A toothed belt runs along the outside of a robot's wrist fork and must be kept from spatter, grit and knocks. Place the origin where the bend axis crosses the fork's middle plane, with x forward and z up. The left prong's flat rim lies 56 mm out from that plane, and the moving parts reach 65 mm. The rim lies 1.5 mm inside the arcs that the drafted prong follows on the middle plane, given as centre and radius: (0, 0) 37, (−178, 313) 300 hollow, (−301, −15) 28, (−305, −55) 24 and (−236, 121) 200. M3 threads wait in it at (−253, −74), (−174, −66.5), (−108, −53.5), (−42, −40.5), (−48, 24.5), (−120, 13), (−281, 8) and (−324, −30). Nothing may stand more than 80 mm from the middle plane. Fitters take the cover off to change the belt. Quantity: 1,000 a year.

Spatter and blows from clamps rule out a thin plastic lid. A shallow shell in A356 takes both, and sand casting follows the curved rim without the cost of a die.

The shell is 14 mm high, so its outside lies 70 mm from the middle plane. With a 3.5 mm top, the inside is at 66.5 mm and clears the moving parts by 1.5 mm. The side walls are about 4 mm thick and drafted at 1.5°. Between the screws the outline is flush with the prong's rim at the joint, so a small casting error leaves an overhanging edge on one part or the other, which is filed off. The outer edge is rounded by 5 mm to slide off clamps.

Eight bosses stand at the threads. Each has a 3.4 mm hole and a 6.5 mm counterbore that goes 8 mm deep, so a 3 mm high M3 head is sunk by 5 mm and 6 mm of metal is clamped. The threads lie so near the edge that 8 mm counterbores in a plain side wall would all break out through it; at (−174, −66.5) only 0.9 mm of metal would be left outside the hole, and the screw's head would stand 0.2 mm proud of the wall. The bosses therefore bulge out through the wall, and leave at least 2.5 mm of metal all round each head. They overhang the prong's rim by 2.5 to 3.7 mm. Their outer ends lie 1 mm below the cover's top and are rounded by 2 mm, so that they catch less on clamps. The joint rim is the only face milled flat.

CAD program (build123d, mm):

```python
"""Left fork cover. Here y is up and z points to the right, so the cover lies at negative z."""

from functools import cache
from math import acos, atan2, cos, hypot, sin
from build123d import *

DRAFT = 1.5
CLEAR = {3: 3.4, 4: 4.5, 5: 5.5, 6: 6.6, 8: 9}
FORK_RIM = [(0, 0, 37), (-178, 313, -300), (-301, -15, 28), (-305, -55, 24), (-236, 121, 200)]
PRONG_OUT = 56
COVER_OUT = 70
COVER_WALL = 3.5
COVER_SEAT = 62
COVER_SCREWS = ((-253, -74), (-174, -66.5), (-108, -53.5), (-42, -40.5), (-48, 24.5), (-120, 13), (-281, 8), (-324, -30))
UNDER = (Align.CENTER, Align.CENTER, Align.MAX)


def lift(z):
    return Pos(0, 0, z)


def inset(circles, by):
    return [(u, v, r - by) for u, v, r in circles]


def outline(circles):
    """The face inside a band laid anticlockwise round circles (u, v, r); a negative r is a hollow."""
    runs = []
    for (u, v, r), (p, q, s) in zip(circles, circles[1:] + circles[:1]):
        a = atan2(q - v, p - u) - acos((r - s) / hypot(p - u, q - v))
        runs.append((a, (u + r * cos(a), v + r * sin(a)), (p + s * cos(a), q + s * sin(a))))
    with BuildSketch() as shape:
        with BuildLine():
            for (a, start, end), (_, after, _) in zip(runs, runs[1:] + runs[:1]):
                Line(start, end)
                TangentArc(end, after, tangent=(-sin(a), cos(a)))
        make_face()
    return shape.face()


def pad(circles, height, edge=0, draft=DRAFT):
    """An outline raised with draft (lowered, if the height is negative), its far edge rounded."""
    with BuildPart() as block:
        extrude(outline(circles), height if height > 0 else -height, taper=draft)
        if edge:
            fillet(block.faces().sort_by(Axis.Z)[-1].edges(), edge)
        if height < 0:
            mirror(about=Plane.XY, mode=Mode.REPLACE)
    return block.part


def section_of(profile):
    """The face inside points (r, z) or (r, z, corner); a positive corner is a radius, a negative one a chamfer."""
    with BuildSketch() as section:
        with BuildLine():
            Polyline([point[:2] for point in profile], close=True)
        make_face()
        for r, z, size in (point for point in profile if len(point) == 3):
            (fillet if size > 0 else chamfer)(section.vertices().sort_by_distance((r, z))[0], abs(size))
    return section.face()


def turned(*profile):
    with BuildPart() as body:
        revolve(Plane.XZ * section_of(profile), Axis.Z)
    return body.part


def cut(*shapes):
    add(list(shapes), mode=Mode.SUBTRACT)


def holes(face, points, d, depth):
    """Flat-bottomed holes that go down from a face."""
    with Locations([face * Pos(*point) for point in points]):
        Cylinder(d / 2, depth, align=UNDER, mode=Mode.SUBTRACT)


def shell_room(wall, depth, boss):
    """The belt's room in a prong or its cover, with the bosses of the cover screws."""
    with BuildPart() as room:
        add(pad(inset(FORK_RIM, wall), depth, 2))
        cut(*[Pos(*point) * turned((0, 0), (boss, 0), (boss + abs(depth) / 25, depth), (0, depth)) for point in COVER_SCREWS])
    return room.part


def fork_cover_skin(side):
    """z is the distance from the fork's middle plane: positive for the right cover. Bosses bulge out through the wall round the screws' heads."""
    low = PRONG_OUT - 2
    height = side * (COVER_OUT - 1 - low)  # of the bosses
    with BuildPart() as skin:
        add(lift(side * low) * pad(inset(FORK_RIM, 1.4), side * (COVER_OUT - low), 5))
        add([Pos(*point, side * low) * turned((0, 0), (6.5, 0), (6, height, 2), (0, height)) for point in COVER_SCREWS])
    return skin.part


def fork_cover_room(side):
    low = PRONG_OUT - 2
    with BuildPart() as room:
        add(lift(side * low) * shell_room(5.4, side * (COVER_OUT - COVER_WALL - low), 5.5))
        add(lift(side * low) * pad(inset(FORK_RIM, 3), -side * 20))
    return room.part


@cache
def make_right_fork_cover():
    with BuildPart() as cover:
        add(fork_cover_skin(1))
        cut(fork_cover_room(1))
        split(bisect_by=Plane.XY.offset(PRONG_OUT))
        holes(lift(COVER_OUT), COVER_SCREWS, 6.5, COVER_OUT - COVER_SEAT)
        holes(lift(COVER_SEAT), COVER_SCREWS, CLEAR[3], COVER_SEAT - PRONG_OUT)
    return cover.part


with BuildPart() as cover:
    add(make_right_fork_cover())
    mirror(about=Plane.XY, mode=Mode.REPLACE)

result = cover.part
```
